- Job: right wall of an open cabinet unit; it joins the back to rails, board tray, cover and end plates. 3,000 a year.
- Datum: x from the unit's centre, y up from mid-height, z forward from the mounting face. All in mm.
- Back sheet: front face at z = 1.5; raised seats on it reach x = 79.5. The wall is welded to it.
- Room for the wall itself: x = 98.5 to 101.5.
- Threads reached from the front, with the z of their seats:
  - rails: M4 at (89, ±141), z 118
  - tray: M3 at (92.5, ±90), z 224
  - spare earth point: M4 at (92.5, 106), z 177
  - cover: M4 at (87.5, 118.5) and (87.5, −125.5), z 253.5
- End plates lie on y = ±168.5, with M4 threads at x 91.5 and z 45, 109, 138, 237.
- Load: 50 N of hung weight, acting down.
- Dry cabinet air, 40 °C. The wall is part of the earth path.

The wall has to offer fifteen threads in three directions from one thin piece. I punch it from 1.5 mm galvanised sheet and fold it, so every seat is a tab of the wall itself and is earthed with it.

The rail, tray and earth tabs are cut out of the wall and bent in, with 2.5 mm of relief round them so that the bends don't tear. The cover lugs fold from the front edge. Ledges reaching 16 mm in carry the end plates. The hung weight acts in the plane of the tabs, where they are stiff.

A bare 1.5 mm sheet holds only two turns of M4. Each hole is therefore drawn into a collar 1.3 mm high, which gives 2.8 mm of thread, or four turns.

A foot reaching 17 mm in lies flat on the back for spot welds and ends at x = 84, clear of the raised seats. All bends share an inner radius of 1.5 mm.

CAD program (CadQuery, mm):

```python
"""Side plate."""

import math

import cadquery as cq

SIDES = (-1, 1)
T = 1.5  # sheet, and its inner bend radius
SIDE_X = 101
SIDE_H = 168.5
COVER_D = 258
DIMPLE = 3
LUG_D = COVER_D - T - DIMPLE
SIDE_D = LUG_D - 2 * T
LUG_X, LUG_HS, LUG_W, LUG_REACH = 87.5, (118.5, -125.5), 16, 19.5  # lugs behind the cover's screw dimples, which are 3 deep
EAR_ROOT = 37
LEDGE_FROM, LEDGE_TO, LEDGE_REACH, RELIEF = EAR_ROOT + 2.5, 245, 16, 2.5
RAIL_H, RAIL_D, RAIL_X = 141, 118, 89
TRAY_H, TRAY_D, TAB_X = 90, 224, 92.5
BOND_H, BOND_D = 106, 177
TABS = [(RAIL_H, RAIL_D, 21, 19.5, RAIL_X, 4), (-RAIL_H, RAIL_D, 21, 19.5, RAIL_X, 4), (BOND_H, BOND_D, 10, 15.5, TAB_X, 4),
        (TRAY_H, TRAY_D, 10, 15.5, TAB_X, 3), (-TRAY_H, TRAY_D, 10, 15.5, TAB_X, 3)]
LUGS = [(h, LUG_D, LUG_W, LUG_REACH, LUG_X, 4) for h in LUG_HS]
SIDE_FOOT = (SIDE_H - 0.5, 17)  # half length and reach
NECK = 1.3  # height of the drawn, tapped collars
PLATE_SCREW_X = 91.5
REAR_SCREWS, FRONT_SCREWS = (45, 109), (138, 237)


def mirrored(half):
    """A whole outline from its right half."""
    return half + [(-x, y) for x, y in reversed(half) if x]


def flange(at, run, inward, width, reach, t=T):
    """A square bend and its leg. It begins on the outer face at `at`, where the sheet runs on toward `run`."""
    run, inward = cq.Vector(*run), cq.Vector(*inward)
    c = math.sqrt(0.5)
    return (
        cq.Workplane(cq.Plane(cq.Vector(*at), run, run.cross(inward)))
        .moveTo(0, 0)
        .threePointArc((2 * t * c, 2 * t * (1 - c)), (2 * t, 2 * t))
        .lineTo(2 * t, reach)
        .lineTo(t, reach)
        .lineTo(t, 2 * t)
        .threePointArc((t * c, t * (2 - c)), (0, t))
        .close()
        .extrude(width / 2, both=True)
    )


def side_edge(low):
    """The end of a side's flat, from the corner `low` to the front, as (h, d)."""
    root = SIDE_H - 2 * T
    return [(low, EAR_ROOT), (root - 1, EAR_ROOT), (root - 1, LEDGE_FROM), (root, LEDGE_FROM), (root, SIDE_D)]


def side_wall(outline):
    """The right side with its tabs, lugs, ledges and tapped collars."""
    taps = [((x, h, d), (0, 0, -1), m) for h, d, _, _, x, m in TABS + LUGS]
    taps += [((PLATE_SCREW_X, s * SIDE_H, d), (0, -s, 0), 4) for s in SIDES for d in REAR_SCREWS + FRONT_SCREWS]
    sheet = cq.Workplane("YZ").workplane(offset=SIDE_X - T)
    wall = sheet.polyline(outline).close().extrude(T)
    for h, d, width, reach, _, _ in TABS:
        window = sheet.center(h, d - 2 * T + (reach + RELIEF) / 2).rect(width + 2 * RELIEF, reach + RELIEF).extrude(T)
        wall = wall.cut(window)
    for h, d, width, reach, _, _ in TABS + LUGS:
        wall = wall.union(flange((SIDE_X, h, d - 2 * T), (0, 0, 1), (-1, 0, 0), width, reach))
    for s in SIDES:
        wall = wall.union(
            flange((SIDE_X, s * (SIDE_H - 2 * T), (LEDGE_FROM + LEDGE_TO) / 2), (0, s, 0), (-1, 0, 0), LEDGE_TO - LEDGE_FROM, LEDGE_REACH)
        )
    for at, way, m in taps:
        tap = cq.Workplane(cq.Plane(cq.Vector(*at), cq.Vector(1, 0, 0), cq.Vector(*way)))
        wall = wall.union(tap.circle((m + T) / 2).extrude(T + NECK)).cut(tap.circle(m / 2).extrude(T + NECK))
    return wall


plate = side_wall(mirrored([(SIDE_FOOT[0], 3 * T), *side_edge(SIDE_FOOT[0])]))
plate = plate.union(flange((SIDE_X, 0, 3 * T), (0, 0, -1), (-1, 0, 0), 2 * SIDE_FOOT[0], SIDE_FOOT[1]))

result = plate
```
